This part closes a small quadcopter's hull, roofs its battery tunnel and carries what lies above; positions are x/y in mm from the centreline and amidships (y rearward), z from the ground. It fits inside the hull's 1.3 wall, which leans in 1° downward (outside corners at z 54.5, with radii 19, 22, 45 and 13: ±30.1/-87.2, ±44.7/-28.8, ±22.3/17, ±22.3/78; hinge bays reach ±40.3/51.7 at z 37; the hull ends at y 69, and the deck runs on below the shell's tail), on ledges at z 33.3 (2 mm screws, ±35/-30, ±25/-5) and columns at z 35.8 (±28.4/60.3), and takes shell lugs at z 40.5 (±28/-62.8, ±17.6/-24, ±17.6/56.5), flight board at z 43.8 (±14/-45.2, ±14/49.5) and panel bosses at z 57, screwed from below (±14/-55, ±10.8/63). Front arms turn at ±32.3/-45.2 on z 37, each pulling 18 N sideways on a 3 mm pin, sunk 1.6 with an M2 screw from below, and two 2.2 pegs at radius 4.8, the outer 27.5° rearward; the battery slides beneath at z 35.4, its latch barb (x ±4, y 69.2 to 73) rising to z 37; 50,000 yearly. The deck stays open over the camera bay (all ahead of y -68, and x ±17 back to y -60.5), for the signal leads from nose and belly (x ±8.5, back to y -48.5) and for the battery's two 3 mm leads, which rise at ±3/-46. The rear arms turn below it at ±30.5/49.5; their 8.4 mm plugs pass up through it beside the tunnel's middle, and their leads then lie at ±19.6/49.5.

The heights leave little choice: arms stand at z 37 and the battery passes at 35.4. A 1.2 mm plate from 35.8 to 37 leaves 0.4 mm over the battery. Its many posts suit one ABS injection moulding, parted through the plate.

- **Stiffness.** One rib crosses the plate at the tunnel's front end and two run along it, about 4 mm high.
- **Arm seats.** Under each pin a 6 mm boss reaches down to the hull's ledge, so the M2 screw clamps solid plastic and does not bend the plate.
- **Panel posts.** These are hollow from below, 7.2 mm wide at the foot, with a 1.2 mm end wall above the screw head. The same core that forms the underside forms them. Rims on top steer the panel's bosses home.
- **Latch.** A window, 8.6 x 4.3 mm, gives the barb the plate's full 1.2 mm edge to catch.
- **Battery.** Two short runners, 0.3 mm deep, leave 0.1 mm over its front end and limit its rattle.

The part in CadQuery (millimetres):

```python
"""Deck. Roof of the battery tunnel, top of the ledges, and carrier of the flight board."""

import math
import cadquery as cq

WALL = 1.2
HULL_WALL = 1.3
DRAFT = 1.0
FINE_DRAFT = 0.5
LEAN = math.tan(math.radians(DRAFT))
GAP = 0.1
LEAD_IN = 0.4
PILOT, CLEAR, BOSS, WELL_BORE, WELL = 1.65, 2.3, 4.4, 4.8, 7.2
WING_Z = 6.0
LEDGE_Z = 32.0
DECK_Z = 37.0
SEAM_Z = 42.0
RIM_Z = 54.5
DECK_UNDER = DECK_Z - WALL
NOSE_Y, TAIL_Y, WAIST_X = -87.2, 78.0, 22.3
NOSE_CORNER, SHOULDER, TAIL_CORNER = (30.1, NOSE_Y, 19), (44.7, -28.8, 22), (WAIST_X, TAIL_Y, 13)
CHEEK_SLOPE = (SHOULDER[0] - NOSE_CORNER[0]) / (SHOULDER[1] - NOSE_Y)
RIM_HALF = [NOSE_CORNER, SHOULDER, (WAIST_X, 17, 45), TAIL_CORNER]
CROWN_Z = 66.7
HOUSING = [(14, 31.5, 0), (40.3, 44.5, 7.8), (40.3, 51.7, 5.5), (29.3, 64.3, 4), (14, 66.5, 0)]  # over each rear hinge, 3 clear of the blade tips
LEDGE_SLOTS_Y = (-41.5, -28.0)
PLUG_WAY, LEAD_SLOT = (9.5, 20.8, 35.0, 45.5), (18.4, 20.8, 44.0, 51.6)  # in the deck: a rear arm's plug passes the one, its lead lies in the other
LEDGE_SCREWS = [(35, -30), (25, -5)]
SHELL_SCREWS = [(28, -62.8), (17.6, -24), (17.6, 56.5)]
PANEL_SCREWS = [(14, -55), (10.8, 63)]
HOUSING_SCREW = (28.4, 60.3)
LUG_Z = 40.5
PANEL_WELL_Z = 57.0
RIB_H = 4.0
FRONT_HINGE = (32.3, -45.2, DECK_Z)
FRONT_STOW = 89.0
FRONT_FOLD = 123.0
REAR_HINGE = (30.5, 49.5, WING_Z)
PIN_SUNK = 1.6
PIN_SEAT = 3.15
PEG_SEAT = 2.35
PEG_R = 4.8
PEG_L = 1.5
PACK_Y = (-40.0, 85.0)
BARB_Y = (69.2, 73.0)
MAIN_Z = 43.8
MAIN_Y = (-48.6, 54.0, 75.0)
MAIN_SCREWS = [(14, -45.2), (14, 49.5)]
KEY_Y = 72.9
SUPPLY_X = 3.0
SUPPLY_Y = -46.0


def paired(half):
    """A whole plan from its left half."""
    return [*half, *flipped(half)]


def flipped(corners):
    return [(-x, *rest) for x, *rest in reversed(corners)]


def oblong(x0, x1, y0, y1, r=0.0):
    x0, x1, y0, y1 = *sorted((x0, x1)), *sorted((y0, y1))
    return [(x0, y0, r), (x1, y0, r), (x1, y1, r), (x0, y1, r)]


def outline(corners, z=0.0, inset=0.0):
    """A polygon with rounded corners, drawn in by inset."""
    path = cq.Workplane("XY", origin=(0, 0, z))
    for k, (x, y, r) in enumerate(corners):
        here = cq.Vector(x, y)
        a = (here - cq.Vector(*corners[k - 1][:2])).normalized()
        b = (cq.Vector(*corners[(k + 1) % len(corners)][:2]) - here).normalized()
        way, half = math.copysign(1, a.cross(b).z), a.getAngle(b) / 2
        here = here + cq.Vector(-a.y - b.y, a.x + b.x) * (inset / (1 + a.dot(b)))
        r = r and r - way * inset
        start = here - a * (r * math.tan(half))
        path = path.lineTo(start.x, start.y) if k else path.moveTo(start.x, start.y)
        if r:
            mid = here + (b - a).normalized() * (r / math.cos(half) - r)
            end = here + b * (r * math.tan(half))
            path = path.threePointArc((mid.x, mid.y), (end.x, end.y))
    return path.close()


def pad(corners, z0, z1, inset=0.0, draft=0.0):
    """Extrudes a plan from z0 up to z1; it narrows toward z1 by the draft."""
    return outline(corners, z0, inset).extrude(z1 - z0, taper=draft)


def cones(points, d, z0, z1, draft=FINE_DRAFT):
    """Round bosses or holes, d across at z0, that narrow toward z1 by the draft."""
    h, way = abs(z1 - z0), cq.Vector(0, 0, math.copysign(1, z1 - z0))
    solids = []
    for x, y, *_ in points:
        foot = cq.Vector(x, y, z0)
        if draft:
            top = d / 2 - h * math.tan(math.radians(draft))
            solids.append(cq.Solid.makeCone(d / 2, top, h, foot, way))
        else:
            solids.append(cq.Solid.makeCylinder(d / 2, h, foot, way))
    return cq.Workplane("XY").newObject(solids)


def pilot(points, z0, z1, d=PILOT):
    """Cored holes for thread-forming screws, open at z0."""
    return cones(points, d + 0.005 * abs(z1 - z0), z0, z1)


def lead_in(points, d, z, way, size=LEAD_IN):
    """Chamfers the mouths of holes that start at z and run up (1) or down (-1)."""
    return cones(points, d + 2 * size, z, z + way * 1.2 * size, 45)


def polar(r, angle, origin=(0, 0)):
    return origin[0] + r * math.cos(math.radians(angle)), origin[1] + r * math.sin(math.radians(angle))


RIM = paired(RIM_HALF)


def rim_inset(z):
    return (RIM_Z - z) * LEAN


def cheek_x(y):
    return NOSE_CORNER[0] + CHEEK_SLOPE * (y - NOSE_Y)


# The cam's crest lies under the arm at mid travel.
cam_angle = FRONT_STOW - FRONT_FOLD / 2
pegs = paired([polar(PEG_R, cam_angle + a, FRONT_HINGE) for a in (0, 180)])

front, rear, middle = paired([FRONT_HINGE]), paired([REAR_HINGE]), DECK_Z - WALL / 2
edge = HULL_WALL + GAP

deck = pad(RIM, DECK_UNDER, DECK_Z, rim_inset(DECK_UNDER) + edge)
for side in (list, flipped):
    deck = deck.union(pad(side(HOUSING), DECK_UNDER, DECK_Z, edge + WALL * LEAN))
for y in LEDGE_SLOTS_Y:
    for side in (1, -1):
        x = min(cheek_x(y), 43) - 2.9
        deck = deck.cut(pad(oblong(side * x, side * 50, y - 2, y + 2), LEDGE_Z, SEAM_Z))

# Camera bay, cable ways and the window that the battery's latch drops into
openings = [
    oblong(-50, 50, NOSE_Y, -68),
    oblong(-17, 17, NOSE_Y, -60.5, 2),
    oblong(-8.5, 8.5, -70, -48.5, 2),
    oblong(-4.3, 4.3, BARB_Y[0] - 0.3, BARB_Y[1] + 0.2),
    oblong(-SUPPLY_X - 1.8, SUPPLY_X + 1.8, -52, SUPPLY_Y + 1.8, 1.5),
]
for side in (1, -1):
    for x0, x1, y0, y1 in (PLUG_WAY, LEAD_SLOT):
        openings.append(oblong(side * x0, side * x1, y0, y1, 0.8))
for opening in openings:
    deck = deck.cut(pad(opening, LEDGE_Z, SEAM_Z))

# Lower seats of the front hinges
deck = deck.union(cones(front, 6, middle, LEDGE_Z + HULL_WALL))
deck = deck.cut(cones(front, CLEAR - 0.1, LEDGE_Z, SEAM_Z, 0))
# Holes for the pins and for the cams' pegs, in a ledge.
for points, d, depth in ((front, PIN_SEAT, PIN_SUNK), (pegs, PEG_SEAT, PEG_L + GAP)):
    deck = deck.cut(cones(points, d, DECK_Z, DECK_Z - depth, 0))
    deck = deck.cut(lead_in(points, d, DECK_Z, -1, 0.3))

# Collars over the rear hinges, and the holes of the screws behind them.
deck = deck.union(cones(rear, 8, middle, DECK_Z + 1.8, 3))
deck = deck.cut(cones(rear, 5.4, DECK_Z, SEAM_Z, 0))
deck = deck.cut(cones(paired([HOUSING_SCREW]), CLEAR, LEDGE_Z, SEAM_Z, 0))

# Ribs across and along the tunnel, and two runners that hold the battery's nose down on its rails
deck = deck.union(
    pad(
        oblong(-WAIST_X + 2, WAIST_X - 2, PACK_Y[0] - WALL / 2, PACK_Y[0] + WALL / 2),
        middle,
        DECK_Z + RIB_H,
        draft=FINE_DRAFT,
    )
)
runner = [
    (PACK_Y[0], DECK_UNDER),
    (PACK_Y[0] + 0.3, DECK_UNDER - 0.3),
    (PACK_Y[0] + 12, DECK_UNDER - 0.3),
    (PACK_Y[0] + 15, DECK_UNDER),
]
for x in (-7, 7):
    deck = deck.union(
        pad(
            oblong(x - WALL / 2, x + WALL / 2, PACK_Y[0], MAIN_Y[1] + 2),
            middle,
            DECK_Z + RIB_H - 0.3,
            draft=FINE_DRAFT,
        )
    )
    deck = deck.union(
        cq.Workplane("YZ", origin=(1.6 * x, 0, 0)).polyline(runner).close().extrude(0.6, both=True)
    )

# Bosses, posts and wells
ledge_screws, shell_screws = paired(LEDGE_SCREWS), paired(SHELL_SCREWS)
main_screws, panel_screws = paired(MAIN_SCREWS), paired(PANEL_SCREWS)
deck = (
    deck.union(cones(ledge_screws, BOSS, middle, LEDGE_Z + HULL_WALL))
    .union(cones(ledge_screws, BOSS, middle, DECK_Z + 0.8))
    .cut(pilot(ledge_screws, LEDGE_Z + HULL_WALL, DECK_Z + 1))
    .union(cones(shell_screws, BOSS, middle, LUG_Z))
    .cut(pilot(shell_screws, LUG_Z, DECK_UNDER - 0.1))
    .union(cones(main_screws, BOSS, middle, MAIN_Z))
    .cut(pilot(main_screws, MAIN_Z, DECK_Z))
    .union(cones(panel_screws, WELL, middle, PANEL_WELL_Z))
)
# Rims that catch the ends of bosses and steer them to their seats
deck = (
    deck.union(cones(panel_screws, BOSS + 2.1, PANEL_WELL_Z - 0.5, PANEL_WELL_Z + 1.0, DRAFT))
    .cut(cones(panel_screws, BOSS + 0.1, PANEL_WELL_Z, PANEL_WELL_Z + 1.0, 0))
    .cut(lead_in(panel_screws, BOSS + 0.1, PANEL_WELL_Z + 1.0, -1))
)
deck = (
    deck.cut(cones(panel_screws, WELL_BORE, DECK_UNDER, PANEL_WELL_Z - WALL))
    .cut(cones(panel_screws, CLEAR, DECK_Z, CROWN_Z, 0))
    .union(cones([(0, KEY_Y - 6), *paired([(15, 11.5)])], 3, middle, MAIN_Z))
)

result = deck
```
